A camera drone stands on two ground rails, each carried by a single upright. Design the upright.

Datum: the rail's axis at mid-length; x outboard, y along the rail, z up.
- Below: an aluminium rail, 20 mm in outside diameter.
- Above: the flat underside of an aluminium bracket at z = 209 mm. The bracket's lip hangs 6.5 mm lower, with its inner face at x = 5 mm. Both joints are welded, with no heat treatment afterwards.
- A tap must still reach two M3 holes in the bracket at x = -1, y = ±15.5 mm.
- Loads: 150 N along x at the rail, or 300 N upward at y = 125 mm.
- It should spring on a hard landing and not break at its welds.
- Wet grass and knocks; 1,000 a year.

Welding softens 6061-T6 to about 110 MPa yield, while untouched metal keeps 240. The leg should therefore be thick at its ends and flex between them.

I saw it from 20 × 10 mm flat bar. At the top weld, 150 × 209 / 333 = 94 MPa. From z = 35 to 174 mm the mill cuts the inner face back by 2 mm, to a thickness of 8 mm. There the stress reaches 150 × 174 / 213 = 122 MPa, about half of what hard metal bears. The waist is also half as stiff as the full bar, so it takes up more of the landing.

The 20 mm width faces the load from the rail's end: 37,500 / 533 = 70 MPa in bending at the waist. It also leaves the bracket's holes free on both sides. The outer face stays flat against the lip. The foot is coped to the rail's 10 mm radius for an even weld gap.

The part in FreeCAD (millimetres):

```python
"""Leg. Upright, from the skid's axis; its foot is coped to the skid, and its inner face is waisted."""

import FreeCAD as App
import Part
from FreeCAD import Vector

GROUND_CLEARANCE = 226
SKID_D = 20
LEG_W = 20
LEG_T = 10  # at both ends, as far as welding softens the metal
LEG_END_L = 35
LEG_WAIST_T = 8  # between them, where it stays hard and springs on landing; cut from its inner face
LEG_WAIST_R = 3
BRACKET_T = 7
LEG_TOP = GROUND_CLEARANCE - BRACKET_T - SKID_D / 2

leg = Part.makeBox(LEG_T, LEG_W, LEG_TOP, Vector(-LEG_T / 2, -LEG_W / 2, 0))
skid = Part.makeCylinder(SKID_D / 2, 2 * LEG_W, Vector(0, -LEG_W, 0), Vector(0, 1, 0))
leg = leg.cut(skid)

waist = Part.makeBox(
    LEG_T,
    2 * LEG_W,
    LEG_TOP - 2 * LEG_END_L,
    Vector(LEG_T / 2 - LEG_WAIST_T - LEG_T, -LEG_W, LEG_END_L),
)
waist = waist.makeFillet(LEG_WAIST_R, [e for e in waist.Edges if e.BoundBox.YLength > LEG_W])
leg = leg.cut(waist)

result = leg
Part.show(result)
```
